A small lamp for children rolls on four hidden wheels, and each needs a tyre: 400,000 a year.

The wheel's rim is 16 mm across and 7 mm wide, with a ridge round its middle 1.6 mm wide and 0.6 mm high. The axle stands 10 mm above the table. The wheel turns in a slot 7.4 mm wide, and at the rear the rim's side face rubs on a fixed pad as a brake. The tyre must stay clear of that pad.

When a child presses a key, the two rear tyres together carry 3.3 N and must hold 1.6 N without sliding on a smooth table. Pressing on the lamp's head puts about 25 N on each wheel. The tyre is fitted by hand, without glue, and must not creep off when the lamp is pushed about indoors.

Holding 1.6 N with 3.3 N on the tyres needs a friction of 0.48. Silicone gives about 0.6 on a clean, smooth table, so it holds with a little to spare. Dust will eat into that, which needs a test.

The tyre is a ring 20 mm across, as the axle height demands. Its bore is 15.7 mm on the 16 mm rim, so it sits stretched by about 2 % and needs no glue. A groove in the bore takes the wheel's ridge and stops the tyre from walking sideways.

I make it 5.6 mm wide on the 7 mm rim. That leaves 0.7 mm of bare rim at each side, so the rim meets the brake pad and the rubber does not. The outer corners are rounded by 0.8 mm.

It is pressed in silicone. The groove is an undercut, but a ring this soft strips off the core.

The model, in CadQuery:

```python
"""Tyre. Stretched over the wheel's ridge."""

from math import radians, tan
import cadquery as cq

wheel_d = 20
wheel_rim_r = 8
wheel_ridge = (1.6, 0.6)
tyre_w = 5.6
tyre_grip = 0.15
tyre_round = 0.8


def lean(height, angle):
    return height * tan(radians(angle))


def ridged(r, half):
    """One side of the wheel's rim, from its edge up to the ridge that keeps the tyre on."""
    width, height = wheel_ridge
    return [(r - lean(half, 1), half), (r, width / 2), (r + height - 0.02, width / 2 - 0.2)]


r, half = wheel_d / 2, tyre_w / 2
side = ridged(wheel_rim_r - tyre_grip, half)
tyre = (
    cq.Workplane("XZ")
    .polyline(side + [(x, -z) for x, z in reversed(side)])
    .lineTo(r - tyre_round, -half)
    .tangentArcPoint((r, -half + tyre_round), relative=False)
    .lineTo(r, half - tyre_round)
    .tangentArcPoint((r - tyre_round, half), relative=False)
    .close()
    .revolve(360, (0, 0, 0), (0, 1, 0))
)

result = tyre
```
